- Closes a service window in each side wall of an outdoor robot's cabinet.
- Window: 336 mm long, 275 mm high, corners rounded by 12 mm. Its middle is the datum. A vertical seam between two skins runs through the middle. It is 1 mm open, and goes on up to the wall's top edge, 179.5 mm above the middle.
- Eight M4 studs stand out of the wall, 153 mm above and below the middle, at 30 and 150 mm to either side.
- A 1.5 mm foam gasket goes between, pressed to 1 mm by lock nuts.
- Frame screws with heads 10.5 mm across sit 195 mm to either side of the middle.
- Rain from above and from the side; people lean on it.
- It is in plain view and comes off for service.
- 24 a year.

A flat plate on studs is the cheapest cover that a gasket can seal. It is laser cut from 2 mm aluminium sheet and powder coated, with no bends, so the same piece fits both sides of the robot.

Its outline is 372 × 334 mm with corners of 10 mm. The length stops 3.75 mm short of the frame screws' heads and still laps the window by 18 mm at each end. Above and below it laps by 29.5 mm, which puts the stud holes there in the middle of the foam, about 14 mm from the panel's edge.

The twelve holes are 4.5 mm, so the panel drops over studs that sit in two separate skins and may be slightly out of line. The four holes nearest the middle press the foam on both sides of the seam. They can't close the seam itself: it starts 12.5 mm above the panel and leads rain down behind the foam into the window. Before the panel is fitted, the seam must be filled with sealant from the wall's top edge down to the window, over 42 mm.

Four of the holes hold down the panel's two ends, 177 mm from the middle and 51 mm above and below it. With only the wall's eight studs, nothing would hold an end for 306 mm. Even a soft foam that pushes back with 10 kPa, 0.18 N on each millimetre of the 18 mm lap, would bow a strip of this sheet 100 mm wide by 4.4 mm, and the foam is pressed by only 0.5 mm. The four holes cut the gap to 102 mm and the bow to about 0.05 mm.

They need studs that the wall doesn't have yet. The wall's designer is asked for four more M4 studs in each side wall at these places, and the gasket's designer for four 5.5 mm holes to match. Without them the panel doesn't seal at its ends.

The model, in FreeCAD:

```python
"""Side panel."""

import FreeCAD as App
import Part
from FreeCAD import Vector

SIDES = (1, -1)
CLEAR = {3: 3.4, 4: 4.5, 5: 5.5, 6: 6.6, 8: 9, 10: 11}  # ISO 273 clearance holes


def corners(a, b):
    return [(s * a, e * b) for e in (-1, 1) for s in SIDES]


SKIN = 2
SIDE_PANEL = (372, 334)
SIDE_STUDS = corners(150, 153) + corners(30, 153) + corners(177, 51)  # the last four keep the ends on the foam


def rounded(w, h, r, thickness):
    plate = Part.makeBox(w, h, thickness, Vector(-w / 2, -h / 2, 0))
    upright = [e for e in plate.Edges if e.BoundBox.ZLength > thickness / 2]
    return plate.makeFillet(r, upright)


def holes(points, d, depth):
    return [Part.makeCylinder(d / 2, depth, Vector(x, y, 0)) for x, y in points]


panel = rounded(*SIDE_PANEL, 10, SKIN)
panel = panel.cut(holes(SIDE_STUDS, CLEAR[4], SKIN))

result = panel
Part.show(result)
```
